This conductor joins the top terminal of a 10 kV switch to the middle one of three busbars. It carries 23 A inside a cubicle, and must stand a 16 kA fault for a second. Two per substation, 400 a year.

The datum is the terminal's M12 hole, in an upright copper face 40 mm wide. The busbar's M12 hole is 205 mm higher, straight above in the front view. The busbar's rear face is 186 mm further forward than the terminal's face. Both joints are flat laps.

Another phase's busbar crosses overhead. Its lower edge is 185 mm above the datum, and it lies 6 to 12 mm forward of the terminal's face. Bare metal of different phases must stay 125 mm apart. The neighbouring poles are 210 mm to either side. The switch's own arc chute stands in front of the terminal, from 22 mm forward of its face; the chute's top is 38 mm above the datum.

The overhead busbar decides the shape. The conductor has to go forward before it goes up, and its top may be no higher than 185 - 125 = 60 mm above the datum.

I bend flat copper, 40 x 6 mm, into a Z with square corners. It rises on the terminal, runs forward with its underside at 50 mm and its top at 56 mm, then rises behind the busbar. That leaves 129 mm of air. The terminal's bolt and washer fit below the run, and the arc chute clears it by 50 - 38 = 12 mm.

The section is 240 mm², so 23 A hardly warm it, and a 16 kA fault makes 67 A/mm², which copper stands for a second. The bar is as wide as the terminal, so the lap uses its full face.

Both holes are 13.5 mm and 20 mm from the ends. The inside bend radius is 6 mm, equal to the thickness. The bar is tinned to keep the bolted joints from oxidising.

The part in build123d (millimetres):

```python
"""MV dropper L2. x runs forward from the cubicle's back, z up from its underside; the datum, the terminal's hole in its front face, is at (271, 0, 1540)."""

from build123d import *

def span(size, middle=0):
    return middle - size / 2, middle + size / 2


THROUGH = 6000  # longer than any piece
CLEAR = {4: 4.5, 5: 5.5, 6: 6.6, 8: 9, 10: 11, 12: 13.5, 20: 21}  # clearance holes by thread
BAR_END = 20
MOUNT_X = 40
SWITCH_Z = 1200
MV_BAR, MV_BUS_Z, MV_BUS_PITCH, DROPPER_RUN_Z = (40, 6), 1745, 180, 1590
FRAME_DEEP = 80
CONTACT_Z = 280
POST_H = 145
LIVE_X = FRAME_DEEP + POST_H
CONTACT_T = 6
DROPPER_HOLE_Z = 60
X, Y, Z = Vector(1, 0, 0), Vector(0, 1, 0), Vector(0, 0, 1)
ACROSS = {"X": (Plane.YZ, X), "Y": (Plane.XZ, Y), "Z": (Plane.XY, Z)}


def outline(*corners):
    """A polygon; a corner's third number is its radius."""
    with BuildSketch(mode=Mode.PRIVATE) as sketch:
        Polygon(*[c[:2] for c in corners], align=None)
        for u, v, radius in (c for c in corners if len(c) > 2):
            fillet(sketch.vertices().sort_by_distance((u, v, 0))[0], radius)
    return sketch.sketch


def folded(path, t, radius=None):
    """The section of bent sheet: the path runs along one face, with the metal on its left. A corner's third number is its inner radius."""
    points, insides = [Vector(p[:2]) for p in path], [p[2] if len(p) > 2 else radius or t for p in path]
    ways = [(b - a).normalized() for a, b in zip(points, points[1:])]
    near, far = [], []
    for point, inside, before, after in zip(points, insides, [ways[0], *ways], [*ways, ways[-1]]):
        other = point + Z.cross(before + after) * (t / (1 + before.dot(after)))
        turn = before.cross(after).Z
        radii = ([], []) if abs(turn) < 1e-9 else ([inside + t], [inside]) if turn > 0 else ([inside], [inside + t])
        near.append((point.X, point.Y, *radii[0]))
        far.append((other.X, other.Y, *radii[1]))
    return outline(*near, *far[::-1])


def pattern(sketch, points):
    return Sketch([Pos(*point) * sketch.face() for point in points])


def circles(points, d):
    with BuildSketch(mode=Mode.PRIVATE) as sketch:
        Circle(d / 2)
    return pattern(sketch, points)


def pad(axis, sketch, start, end, mode=Mode.ADD):
    """Extrudes a sketch along an axis. Its coordinates are (y, z) for X, (x, z) for Y and (x, y) for Z."""
    plane, way = ACROSS[axis]
    extrude(Pos(way * min(start, end)) * (plane * sketch), amount=abs(end - start), dir=way, mode=mode)


def pocket(axis, sketch, start=-THROUGH, end=THROUGH):
    pad(axis, sketch, start, end, Mode.SUBTRACT)


def drill(axis, points, d, start=-THROUGH, end=THROUGH):
    pocket(axis, circles(points, d), start, end)


def mv_bus_x(phase):
    return MOUNT_X + LIVE_X + CONTACT_T + MV_BAR[1] + phase * MV_BUS_PITCH


phase = 1

low = SWITCH_Z + CONTACT_Z + DROPPER_HOLE_Z
run = [(mv_bus_x(0), DROPPER_RUN_Z), (mv_bus_x(phase), DROPPER_RUN_Z)] if phase else []
with BuildPart() as p:
    pad("Y", folded([(mv_bus_x(0), low - BAR_END), *run, (mv_bus_x(phase), MV_BUS_Z + BAR_END)], MV_BAR[1]), *span(MV_BAR[0]))
    drill("X", [(0, low), (0, MV_BUS_Z)], CLEAR[12])

result = p.part
```
